Upper cover of a round robot base in which a skirted figure stands; 100 a year, indoors. Datum: floor midway between the wheels, y backward, z up, mm.

- Meets the lower shell at z 83, radius 294.
- Lies on a steel deck, z 102. M4 threads: (±22, −110), (±114, −40), (±22, 118). Bolt heads, 14 wide: (±108, −95), (±108, 105).
- Foot plates: 234 × 90, centred at y 35. Skirt hem: x −130 to 116, y −150 to 124.
- Wheel hoods reach z 185 at x ±180 to ±240.
- People step on the front; a steel arc there tops out at z 147.
- Sensors look out at z 83 to 108 over the front 120°; the lidar at y −248 reaches z 111.
- Openings: speakers 50 at (±200, 5); sonars 18 at (±203, −74) and three behind at z 150; sockets 19 at x ±86, z 165, facing the figure; rear console port 208 × 76 at y 210, and round it the console's four 2.9 mm screws at (±124, 204) and (±124, 228); service jack 12 in the well's left wall (+x) at y −42, z 157; windows 16 for two drop sensors behind at z 104, 32° to either side of the middle.

One large skin with a deep well, at 100 a year, suits vacuum forming: ABS, 2.6 mm thick, with every opening routed or drilled afterwards.

The front stays low at z 150, so its underside is 0.4 mm above the steel arc, which takes a footstep. A ramp of 36° climbs to 205 over the wheel hoods.

The well is 280 mm wide at its floor, which lies flat on the deck and is screwed there. Its walls lean 4° and the outside leans 3°, so the part leaves its tool. Edges are rounded by 22 mm outside and 14 mm at the well, which keeps the sheet from thinning sharply and is kind to shins.

A groove 25 mm high is cut through the front wall for the sensors. It rises by 4 mm over the lidar, whose head stands 3 mm higher than the groove. The lower rim stops 0.5 mm above the shell, so the deck carries the cover.

The part in CadQuery (millimetres):

```python
"""Top cover."""

import math
import cadquery as cq

SIDES = (1, -1)  # left, right
CLEAR = {2: 2.4, 3: 3.4, 4: 4.5, 5: 5.5, 6: 6.6, 8: 9, 10: 10.5}  # clearance holes


def mirrored(*points):
    """Each point, and its twin on the right."""
    return [(s * x, *rest) for x, *rest in points for s in SIDES]


def corners(dx, dy, x=0, y=0):
    return [(x + i * dx / 2, y + j * dy / 2) for j in (-1, 1) for i in SIDES]


BASE_R, CLEARANCE, DRAFT = 300, 25, 3
LEDGE_Z = 83
COVER_WALL, COVER_R, COVER_EDGE, COVER_SEAM = 2.6, 294, 22, 0.5
FRONT_Z, HUMP_Z, RAMP_Y, RAMP_BLEND = 150, 205, (-115, -40), 50
WELL_HALF, WELL_FRONT_R, WELL_BACK, WELL_CORNER, WELL_DRAFT, WELL_EDGE, WELL_ROOT = 140, 197, 142, 40, 4, 14, 5
GROOVE_H, GROOVE_HALF_ANGLE, GROOVE_END_R, GROOVE_PATH_R = 25, 60, 40, 326
LIDAR_NOTCH = (312, 4)  # over the lidar: the centre of its arc, ahead of the axle, and its height
SPEAKER_AT = (200, 5)
GRILLE_HOLE = 50
SONAR_X, SONAR_Y, SONAR_D = 203, -74, 18
REAR_SONAR_Z, REAR_SONAR_ANGLES = 150, (55, 90, 125)
JACK_Y, JACK_Z, JACK_D = -42, 157, 12
HARNESS_X = 86
HARNESS_Z = 165
HARNESS_SOCKET_D = 19
CLEAT_Y = 216
CLEAT_PITCH = 24
CONSOLE_SCREWS = corners(248, CLEAT_PITCH, 0, CLEAT_Y)
CONSOLE_PORT = (0, 210, 208, 76, 12)  # x, y, width, depth and corner radius of the service window under the rear console
BOTTOM_T = 8
DECK_T = 8
PLATE_TOP = CLEARANCE + BOTTOM_T
POST_H = 61
POSTS = mirrored((108, -95), (108, 105), (30, 252))
DECK_Z = PLATE_TOP + POST_H
DECK_TOP = DECK_Z + DECK_T
DROP_TILT = 30
DROP_SPREAD = 32
REAR_DROP_R = 262
DROP_WINDOW_D = 16
HOLDER_H = 19
COVER_SCREWS = mirrored((22, -110), (114, -40), (22, 118))
BODY_Y, LEG_X = 35, 65
FLANGE = (104, 90)


def lean(height, degrees=DRAFT):
    return height * math.tan(math.radians(degrees))


def well_plan(grow):
    r, half, back = WELL_FRONT_R + grow, WELL_HALF + grow, WELL_BACK + grow
    front = -math.sqrt(r**2 - half**2)
    return (
        cq.Sketch()
        .arc((-half, front), (0, -r), (half, front))
        .segment((half, back))
        .segment((-half, back))
        .close()
        .assemble()
        .vertices()
        .fillet(WELL_CORNER + grow)
        .reset()
    )


RAMP_ANGLE = math.degrees(math.atan2(HUMP_Z - FRONT_Z, RAMP_Y[1] - RAMP_Y[0]))


def cover_form(inset, below=0):
    """The top cover as a solid: a low front deck that rises into shoulders over the wheels, round the foot well."""
    bottom, floor, slide = LEDGE_Z - below, DECK_TOP + COVER_WALL - inset, lean(inset, RAMP_ANGLE / 2)

    def above_front(e):
        return min(e.startPoint().z, e.endPoint().z) > FRONT_Z - 5

    well = (
        cq.Workplane("XY", origin=(0, 0, floor))
        .placeSketch(well_plan(inset))
        .extrude(HUMP_Z, taper=-WELL_DRAFT)
        .faces("<Z")
        .edges()
        .fillet(WELL_ROOT + inset)
    )
    side = (
        cq.Sketch()
        .polygon([
            (-2 * BASE_R, 0),
            (2 * BASE_R, 0),
            (2 * BASE_R, HUMP_Z - inset),
            (RAMP_Y[1] + slide, HUMP_Z - inset),
            (RAMP_Y[0] + slide, FRONT_Z - inset),
            (-2 * BASE_R, FRONT_Z - inset),
            (-2 * BASE_R, 0),
        ])
        .vertices(cq.selectors.NearestToPointSelector((RAMP_Y[0], FRONT_Z, 0)))
        .fillet(RAMP_BLEND + inset)
        .reset()
        .vertices(cq.selectors.NearestToPointSelector((RAMP_Y[1], HUMP_Z, 0)))
        .fillet(RAMP_BLEND - inset)
        .reset()
    )
    drum = cq.Solid.makeCone(COVER_R + lean(below) - inset, COVER_R + lean(below - HUMP_Z) - inset, HUMP_Z)
    form = (
        cq.Workplane(obj=drum)
        .rotate((0, 0, 0), (0, 0, 1), 90)
        .translate((0, 0, bottom))
        .intersect(cq.Workplane("YZ").placeSketch(side).extrude(2 * BASE_R, both=True))
    )
    form = form.faces("%CONE").edges().filter(above_front).fillet(COVER_EDGE - inset)
    form = form.cut(well)
    walls = form.faces().filter(lambda f: abs(f.normalAt().z - math.sin(math.radians(WELL_DRAFT))) < 0.005)
    return walls.edges().filter(above_front).fillet(WELL_EDGE - inset)


def facing(at, normal):
    """The place of a panel fitting, whose z points out of the panel."""
    return cq.Plane(origin=at, normal=normal)


def polar(r, angle):
    a = math.radians(angle)
    return (r * math.cos(a), r * math.sin(a))


def on_drum(r, z, angle):
    return facing((*polar(r, angle), z), (*polar(1, angle), lean(1)))


def window(x, y, z, width, depth, radius):
    return cq.Workplane("XY", origin=(x, y, z)).box(width, depth, 8).edges("|Z").fillet(radius)


WELL_FLOOR = DECK_TOP + COVER_WALL
SONARS = [facing((s * SONAR_X, SONAR_Y, FRONT_Z + lean(SONAR_Y - RAMP_Y[0], RAMP_ANGLE)), (0, -lean(1, RAMP_ANGLE), 1)) for s in SIDES]
SONARS += [on_drum(COVER_R - lean(REAR_SONAR_Z - LEDGE_Z), REAR_SONAR_Z, a) for a in REAR_SONAR_ANGLES]
JACK = facing((WELL_HALF + lean(JACK_Z - WELL_FLOOR, WELL_DRAFT), JACK_Y, JACK_Z), (-1, 0, lean(1, WELL_DRAFT)))
HARNESS_SOCKETS = [facing((s * HARNESS_X, WELL_BACK + lean(HARNESS_Z - WELL_FLOOR, WELL_DRAFT), HARNESS_Z), (0, -1, lean(1, WELL_DRAFT))) for s in SIDES]
DROP_WINDOW_Z = DECK_TOP + HOLDER_H - lean(COVER_R - COVER_WALL - REAR_DROP_R, DROP_TILT)
DROP_WINDOWS = [on_drum(COVER_R - lean(DROP_WINDOW_Z - LEDGE_Z), DROP_WINDOW_Z, 90 - s * DROP_SPREAD) for s in SIDES]
COVER_FITTINGS = [(SONARS, SONAR_D), ([JACK], JACK_D), (HARNESS_SOCKETS, HARNESS_SOCKET_D), (DROP_WINDOWS, DROP_WINDOW_D)]
FLANGE_WINDOW = (2 * LEG_X + FLANGE[0] + 4, FLANGE[1] + 4, 10)
HEAD_ROOM = 16  # round the deck's screw heads

cover = cover_form(0, -COVER_SEAM).cut(cover_form(COVER_WALL, 1))

# lidar groove
start, end = -90 - GROOVE_HALF_ANGLE, -90 + GROOVE_HALF_ANGLE
inner, outer = GROOVE_PATH_R - GROOVE_END_R, GROOVE_PATH_R + GROOVE_END_R
groove = (
    cq.Workplane("XY", origin=(0, 0, LEDGE_Z))
    .moveTo(*polar(inner, start))
    .threePointArc(polar(inner, -90), polar(inner, end))
    .tangentArcPoint(polar(outer, end), relative=False)
    .threePointArc(polar(outer, -90), polar(outer, start))
    .tangentArcPoint(polar(inner, start), relative=False)
    .close()
    .extrude(GROOVE_H, both=True)
)
notch = cq.Workplane("XY", origin=(0, -LIDAR_NOTCH[0], LEDGE_Z)).circle(GROOVE_END_R).extrude(GROOVE_H + LIDAR_NOTCH[1])
cover = cover.cut(groove).cut(notch)

top_holes = (
    cq.Workplane("XY", origin=(0, 0, HUMP_Z))
    .pushPoints(mirrored(SPEAKER_AT))
    .circle(GRILLE_HOLE / 2)
    .extrude(4, both=True)
    .pushPoints(CONSOLE_SCREWS)
    .circle(CLEAR[3] / 2)
    .extrude(4, both=True)
)
cover = cover.cut(top_holes).cut(window(*CONSOLE_PORT[:2], HUMP_Z, *CONSOLE_PORT[2:]))

floor_holes = (
    cq.Workplane("XY", origin=(0, 0, WELL_FLOOR))
    .pushPoints(POSTS[:4])
    .circle(HEAD_ROOM / 2)
    .extrude(4, both=True)
    .pushPoints(COVER_SCREWS)
    .circle(CLEAR[4] / 2)
    .extrude(4, both=True)
)
cover = cover.cut(floor_holes).cut(window(0, BODY_Y, WELL_FLOOR, *FLANGE_WINDOW))

for places, d in COVER_FITTINGS:
    for place in places:
        cover = cover.cut(cq.Workplane(place).circle(d / 2).extrude(5, both=True))

result = cover
```
